Part: rear closure of an underwater camera housing, for 350 m (3.5 MPa) in fresh and sea water. It also carries the camera board and the cable's entry.
- Datum: the rear end face of the housing, a 6061 tube of 60 mm outside and 36 mm bore.
- That face has four M3 threads, 7 deep, on a 52 mm circle.
- The camera board stands on four M2 spacers with 3 mm studs, at the corners of a 19 mm square, each corner on the line from the centre to an M3 thread. Their feet must be 8 mm inside the tube's end to put the lens in focus.
- The cable comes through a central penetrator with an M8 x 1 thread, 7 long. Its head, 14 across flats, seals with an O-ring on a flat face.
- The closure is removed for service, and the seal must not depend on how tight the screws are.
- 50 a year.

A seal that doesn't depend on the screws has to be radial. So the cap is a flange with a spigot, turned from 6061 bar and hard anodised like the tube it touches.

The spigot is turned to 35.85 mm for the 36 mm bore, a play of 0.15 before anodising. Hard coats 0.04 mm thick grow outward by half of that, and on both pieces they take 0.08 mm from the play, which leaves 0.07. A closer spigot of 35.95 mm, with a play of 0.05, would jam by 0.03. Its groove, 33.6 across the floor and 2 wide, leaves 1.2 mm for a 1.5 mm O-ring, a squeeze of 20%, or 23% over the coats. The spigot reaches 8 mm in, where the spacers stand in M2 threads 4 deep.

The flange is 60 across and 7 thick, with four 3.4 mm holes. At depth the sea presses the cap on with 3.6 kN, so the M3 screws only hold it at the surface. Flange and spigot together are 15 mm thick. As a plate over the 36 mm bore they see 6 MPa, about doubled at the M8 port. The rear face stays flat round that port for the penetrator's seal.

CAD program (CadQuery, mm):

```python
"""Camera cap. z = 0 is its outer face, and z points into the housing, whose end face (the datum) lies at z = 7."""

import cadquery as cq

SIDES = (-1, 1)
QUARTERS = [(sx, sy) for sy in SIDES for sx in SIDES]
CLEAR = {2: 2.4, 2.5: 2.9, 3: 3.4, 4: 4.5, 5: 5.5, 6: 6.6, 8: 9}  # clearance holes, ISO 273 medium
PITCH = {2: 0.4, 2.5: 0.45, 3: 0.5, 4: 0.7, 5: 0.8, 6: 1, 8: 1.25, 10: 1.5}
CAMERA_D = 60
CAMERA_BORE = 36
CAMERA_CAP_T = 7
CAMERA_SPIGOT = 15
CAMERA_PCD = 52
CAMERA_CAP_GROOVE = (33.6, 10, 2)
MODULE_HOLES = [(sx * 9.5, sy * 9.5) for sx, sy in QUARTERS]
MODULE_THREAD = 4


def core_depth(d, depth):
    return round(depth + 2 * PITCH[d], 1)


def tapped(d, depth):
    """A blind tapped hole, down from z = 0: the thread at its major diameter, the core hole two pitches deeper, with the point of a 118 degree drill."""
    core = d - PITCH[d]
    bottom = core_depth(d, depth)
    return (
        cq.Workplane("XZ")
        .polyline([
            (0, 1),
            (d / 2, 1),
            (d / 2, -depth),
            (core / 2, -depth),
            (core / 2, -bottom),
            (0, -bottom - 0.3 * core),
        ])
        .close()
        .revolve(360, (0, 0), (0, 1))
    )


flange = (
    cq.Workplane("XY")
    .circle(CAMERA_D / 2)
    .extrude(CAMERA_CAP_T)
    .faces("<Z").edges().fillet(2)
    .faces(">Z").edges().chamfer(0.5)
)

spigot = (
    cq.Workplane("XY")
    .circle((CAMERA_BORE - 0.15) / 2)  # before anodising: the two coats take 0.08 of the play
    .extrude(CAMERA_SPIGOT)
    .faces(">Z").edges().chamfer(0.6)
)

floor, groove_z, groove_width = CAMERA_CAP_GROOVE
groove = (
    cq.Workplane("XY", origin=(0, 0, groove_z))
    .circle(floor / 2 + 4)
    .circle(floor / 2)
    .extrude(groove_width)
)

cap = flange.union(spigot).cut(groove)
cap = cap.faces("<Z").workplane().hole(8)  # M8 x 1 port
cap = cap.faces("<Z").workplane().polarArray(CAMERA_PCD / 2, 45, 360, 4).hole(CLEAR[3])

module_hole = tapped(2, MODULE_THREAD).val()
module_holes = (
    cq.Workplane("XY", origin=(0, 0, CAMERA_SPIGOT))
    .pushPoints(MODULE_HOLES)
    .eachpoint(lambda loc: module_hole.moved(loc))
)

result = cap.cut(module_holes)
```
